A robot carriage runs on profile rails above a welded bed. This piece gives half of one rail a true bed; 480 are needed a year.

Datum: the rail's centreline and underside.

1. The rail is 28 mm wide, and 1,920 mm of it lies on this piece. M8 screws stand every 80 mm, the first 40 mm from the end, and reach 11 mm below the rail.
2. Below lies a steel beam 100 mm wide with 12 mm corner radii. It has a 12 mm hole under each screw.
3. The rail needs a straight edge to be pushed against. Face and edge are true within 0.02 mm.
4. The carriage's blocks pass 6 mm above the datum, out to 30 mm each side.
5. The rail presses with up to 7,500 N and, when the carriage hits its end buffers, lifts with up to 5,000 N.

Welding would bend a finished face, so this is S235 flat bar, welded to the beam first and milled after stress relief.

It is 60 mm wide. The beam's flat top is 76 mm between its corner radii, which leaves 8 mm each side for the weld. The rail's face is 15 mm above the beam, so the M8 screws have 11 mm of thread, 1.4 diameters, with 4 mm left below. The threads go right through, and chips fall into the beam's holes.

A shoulder starts 14 mm from the centreline, where the rail's side lies. It is 4 mm high: enough to push the rail against, and still 2 mm under the passing blocks. The 80 mm screw pitch carries on across the joint to the next length.

CAD program (CadQuery, mm):

```python
"""Rail seat. The rail's centreline is x = 0 and its underside z = 15; z = 0 is the beam's top, y = 0 the middle of this length."""

import cadquery as cq

RAIL_W = 28
RAIL_L = 3840
RAIL_PITCH = 80
SEAT_L = RAIL_L // 2
SEAT_W = 60
SEAT_H = 15
SEAT_LIP = 4  # the rail's shoulder is milled to this height, under the blocks
RAIL_YS = [RAIL_PITCH * (k - 23.5) for k in range(48)]
SEAT_HOLES = [(0, y - SEAT_L / 2) for y in RAIL_YS if y > 0]

profile = [(-SEAT_W / 2, 0), (SEAT_W / 2, 0), (SEAT_W / 2, SEAT_H + SEAT_LIP), (RAIL_W / 2, SEAT_H + SEAT_LIP), (RAIL_W / 2, SEAT_H), (-SEAT_W / 2, SEAT_H)]

result = (
    cq.Workplane("XZ")
    .polyline(profile)
    .close()
    .extrude(SEAT_L / 2, both=True)
    .copyWorkplane(cq.Workplane("XY", origin=(0, 0, SEAT_H)))
    .pushPoints(SEAT_HOLES)
    .hole(8)
)
```
